- The front wall of a box that guides a lifting ram. It also carries the outer bearing of the lift's pinion shaft. Datum: the ram's centre line (x) and the deck under the box (z).
- It closes two upright side plates 336 mm high. The left one is 19 mm thick, from x = -197 to -178; the right one is ground to 18.6 mm, from x = 92.7 to 111.3. Each has M8 threads in its edge at z = 96, 176 and 256, the left one at x = -187.5 and the right one at x = 102.2.
- Shaft axis: x = -105.2, z = 134.2. A 35 mm sleeve on it passes through the wall. The bearing is a two-bolt flange unit, M10, bolts 99 mm apart, one above the other. It goes on last and must follow the shaft.
- Bearing load: up to 5.2 kN in the wall's plane.
- A grommet for five cables needs an opening of 70 x 36 mm, corner radius 10, centred at x = 0, z = 40.
- A cover's foot behind the wall has M8 threads at x = ±30, z = 281.7.
- 40 a year.

The wall ties the two side plates into a stiff box and takes the shaft's load, so it is one flat plate: S235, 15.9 mm thick, 309 mm wide and 336 mm high. It is flush with the outer face of the left side plate and stands 0.45 mm proud of the right one, which does no harm.

The thickness gives the bearing's two M10 bolts a full thread in the plate itself. It also leaves 7.4 mm of steel under the counterbored M8 heads. There are eight of these: six into the side plates and two into the cover's foot.

The shaft hole is 40 mm for a 35 mm sleeve. It only has to clear, because the bearing is placed by the shaft and not by the hole. A close bore would fight the alignment.

The laser cuts outline, cable opening and holes in one pass. Counterboring and tapping follow.

CAD program (OpenSCAD, mm):

```openscad
// Housing front, drawn lying flat: x = 0 is the ram's centre line, y is the height over the deck (the brief's z),
// and z = 0 is the face against the side plates. The bearing and the screw heads are on the other face.

$fn = 96;
eps = 0.01;

T13 = 12.7;
T16 = 15.88;
T19 = 19.05;
CLEAR = 9;  // M8, ISO 273
COUNTERBORE = 14;
TOP = 2200;
SEAT_STOCK = 0.45;
SEAT_T = T13 - SEAT_STOCK;
RAIL_Z = TOP - SEAT_STOCK;
BLOCK_30_H = 42;
BLOCK_25_H = 36;
DECK_UNDER = RAIL_Z + BLOCK_30_H + SEAT_T;
DECK = DECK_UNDER + T19;
MODULE = 3;
PINION_TEETH = 20;
PINION_R = MODULE * PINION_TEETH / 2;
RACK = 29;
RACK_HOLE_Z = 9.5;
RACK_LINE = RACK - MODULE;
LINK_H = 42;
RAM_W = 95.25;
RAM_HOLE_Z = 1321;
RAM_HOLE_PITCH = 144;
RAM_HOLES = 11;
RAM_SEAT = [25.4, 9.525 - SEAT_STOCK];
CHAIN_GUARD_SCREW = 30;
GUIDE_X = RAM_W / 2 + RAM_SEAT[1] + BLOCK_25_H;
HOUSING_LEFT = -197;
HOUSING_H = 336;
HOUSING_SCREW_Z = [96, 176, 256];
CABLE_WINDOW = [70, 36];
RACK_SEAT_W = 22.225;  // the racks stand clear of the tubes, so that they can be set true to the rails
RAM_RACK_X = RACK_HOLE_Z - (RAM_W + RACK_SEAT_W) / 2;
LIFT_X = RAM_RACK_X - RACK_LINE - PINION_R;
LIFT_Z = 2407;
SPACER_WINDOW = 40;
FLANGE_UNIT_BOLTS = 99;  // UCFT205

HOUSING_SCREWS = [for (x = [HOUSING_LEFT, GUIDE_X], z = HOUSING_SCREW_Z) [x + T19 / 2, z]];
LIFT_AT = [LIFT_X, LIFT_Z - DECK];
FLANGE_UNIT_SPOTS = [for (s = [-1, 1]) [LIFT_X, LIFT_AT[1] + s * FLANGE_UNIT_BOLTS / 2]];
Z_CHAIN_Z = DECK + T19 + LINK_H / 2;
CHAIN_GUARD_FOOT = RAM_HOLE_Z + (RAM_HOLES - 2) * RAM_HOLE_PITCH - RAM_HOLE_PITCH / 2;
CHAIN_GUARD_SCREWS = [for (s = [-1, 1]) [s * CHAIN_GUARD_SCREW, CHAIN_GUARD_FOOT + T19 / 2 - DECK]];

module rounded_rectangle(size, r) {
    offset(r = r)
        square([size[0] - 2 * r, size[1] - 2 * r], center = true);
}

module discs(spots, d) {
    for (p = spots)
        translate(p)
            circle(d = d);
}

// Screw holes through a plate of thickness t, with the heads sunk into its top.
module counterbored(spots, t, depth) {
    for (p = spots)
        translate(p) {
            translate([0, 0, -eps])
                cylinder(d = CLEAR, h = t + 2 * eps);
            translate([0, 0, t - depth])
                cylinder(d = COUNTERBORE, h = depth + eps);
        }
}

module housing_front() {
    difference() {
        linear_extrude(height = T16)
            difference() {
                translate([HOUSING_LEFT, 0])
                    square([GUIDE_X + T19 - HOUSING_LEFT, HOUSING_H]);
                translate([0, Z_CHAIN_Z - DECK])
                    rounded_rectangle(CABLE_WINDOW, 10);
                discs([LIFT_AT], SPACER_WINDOW);
                discs(FLANGE_UNIT_SPOTS, 10);
            }
        counterbored(concat(HOUSING_SCREWS, CHAIN_GUARD_SCREWS), T16, 8.5);
    }
}

housing_front();
```
